- Makes the airtight joint between a disc filter and the fixed collar in the nose of a pipette controller, and cushions the filter.
- Datum: the collar's flat lower face, on the nose axis.
- Collar: a socket of 11 mm bore goes 3.4 mm up from that face; its floor has a 5.4 mm opening.
- Filter: when the nose is closed, its flat top is 2.4 mm below the face. A Luer spigot rises 8 mm from it, 3.96 mm across at the tip, with a 6% taper.
- Closing the nose presses the filter up until a hard stop lands. This gasket and a rubber holder below the filter share 0.4 mm of squeeze.
- Screw heads under the face leave a 10.4 mm radius free.
- Holds 30 kPa, suction or pressure, each time the filter is changed.
- Comes out by hand; autoclaved at 121 °C for 20 minutes.
- 20,000 needed yearly.

Silicone survives the autoclave and stays soft enough to seal on a spigot that is pulled out and replaced. The gasket is compression moulded.

It seals radially, so the joint does not depend on how hard the user tightens the nose. Outside, an 11.7 mm sleeve goes into the 11 mm socket, a squeeze of 0.35 mm a side. Inside, the 3.4 mm bore stretches over a spigot that measures 4.1 to 4.4 mm there, which is 0.35 to 0.5 mm a side.

Below the sleeve a flange, 15 mm across, fills the gap over the filter. It is 2.8 mm thick for a gap of 2.4 mm, so filter and holder cannot rattle. It stays 2.9 mm clear of the screw heads.

The sleeve's top edge is bevelled over 0.8 mm to enter the socket, and the bore opens to 4.8 mm to find the spigot. The mould parts at the flange's rim, so flash stays off both sealing faces.

The part in CadQuery (millimetres):

```python
"""Filter gasket. Z points up the nose axis; the collar's flat lower face is at z = -5.2 (CEILING_Z)."""

import cadquery as cq

CEILING_Z = -5.2
SOCKET_R = 5.5
SOCKET_Z = -1.8
FILTER_Z = -11.6
FILTER_H = 4

face = FILTER_Z + FILTER_H - 0.4  # the flange cushions the filter; the sleeve seals between its spigot and the collar
gasket = (
    cq.Workplane("XZ")
    .polyline([
        (2.4, face),
        (7.5, face),
        (7.5, CEILING_Z),
        (SOCKET_R + 0.35, CEILING_Z),
        (SOCKET_R + 0.35, SOCKET_Z - 0.8),
        (SOCKET_R - 0.4, SOCKET_Z),
        (1.7, SOCKET_Z),
        (1.7, face + 1),
    ])
    .close()
    .revolve(360, (0, 0, 0), (0, 1, 0))
)

result = gasket
```
